Sheet shells cover the corners of a placement machine, beside a hinged hood. This part is the top and front of the narrow shell. Heights are in mm from the floor; "out" is measured from the machine's middle toward the aisle.

- Roof: flat at 1,444, ending 783 out.
- Hood alongside, to be matched: level to 815 out, then an arc of radius 420 down to an upright front 1,160 out, which reaches 1,080. Its edge is 518 from the centre line.
- Shell's outer wall: inner face 648 from the centre line.
- Feeder guard: front 1,120 out, from 985 to 1,055 high. It ends against the shell's inner side and must not stand proud of the shell.
- Post below: front 1,100 out, top at 720.
- No hand may get in. No press tools.
- 600 a year.

The cap is one strip of 1.9 steel DC01, 128 wide, that follows the hood's profile and then leads down to the post. Laser, rolls and press brake make it without a press tool.

The crown is rolled to 418 inside, which gives the hood's 420 outside. A brow of radius 20 leads into the upright front, 1,160 out.

Below 1,080 the strip steps in to 1,130, and only below 845 to 1,100, flush with the post. If it went straight to the post's 1,100, the feeder guard would stand 20 proud of it; as it is, the shell covers the guard's end by 10.

Seams are small: 1 to the roof, 2 to the hood and 3 above the post. They leave the painted parts free of each other and let no finger in.

The strip is welded to the shell's sides before powder coating, and has no holes.

The part in CadQuery (millimetres):

```python
"""Narrow cap."""

import math
import cadquery as cq

T = 1.9
WIDTH = 1300
HEIGHT = 1444
NARROW_X = -520  # inner side of the post and shell
LINING = WIDTH / 2 - T
WAIST_Z = 720
SEAM = 3
POST_Y = -1100
NOSE_Y = -1160
CHIN_Y = -1130
ROOF_Y = 783
CROWN_R = 420
CROWN = [(-1025, HEIGHT, CROWN_R - T), (NOSE_Y, 1264, 20)]
SHELL = [(-ROOF_Y - 1, HEIGHT), *CROWN, (NOSE_Y, 1080), (CHIN_Y, 1040), (CHIN_Y, 845), (POST_Y, 838), (POST_Y, WAIST_Z + SEAM)]
UP = cq.Vector(0, 0, 1)


def outline(sketch, points):
    """The closed sketch through corners (u, v, radius); the first corner is sharp."""
    corners = [cq.Vector(u, v) for u, v, _ in points]
    sketch = sketch.moveTo(*points[0][:2])
    for k in range(1, len(points)):
        here, radius = corners[k], points[k][2]
        if radius:
            back = (corners[k - 1] - here).normalized()
            on = (corners[(k + 1) % len(corners)] - here).normalized()
            half = back.getAngle(on) / 2
            leg, rise = radius / math.tan(half), radius / math.sin(half) - radius
            start, middle, end = here + back * leg, here + (back + on).normalized() * rise, here + on * leg
            sketch = sketch.lineTo(start.x, start.y).threePointArc((middle.x, middle.y), (end.x, end.y))
        else:
            sketch = sketch.lineTo(here.x, here.y)
    return sketch.close()


def band(path, t):
    """The section of a sheet that lies to the left of a path. A third number at a corner is its inside radius."""
    corners = [cq.Vector(*point[:2]) for point in path]
    ways = [(b - a).normalized() for a, b in zip(corners, corners[1:])]
    near, far = [], []
    for here, point, before, after in zip(corners, path, ways[:1] + ways, ways + ways[-1:]):
        turn = before.cross(after).z
        mitre = UP.cross(before + after) * (t / (1 + before.dot(after)))
        inside = point[2] if len(point) > 2 else t
        radii = (0, 0) if abs(turn) < 1e-9 else (inside + t, inside) if turn > 0 else (inside, inside + t)
        near.append((here.x, here.y, radii[0]))
        far.append((here.x + mitre.x, here.y + mitre.y, radii[1]))
    return near + far[::-1]


cap = outline(cq.Workplane("YZ", origin=(-LINING, 0, 0)), band(SHELL, T)).extrude(NARROW_X + LINING)

result = cap
```
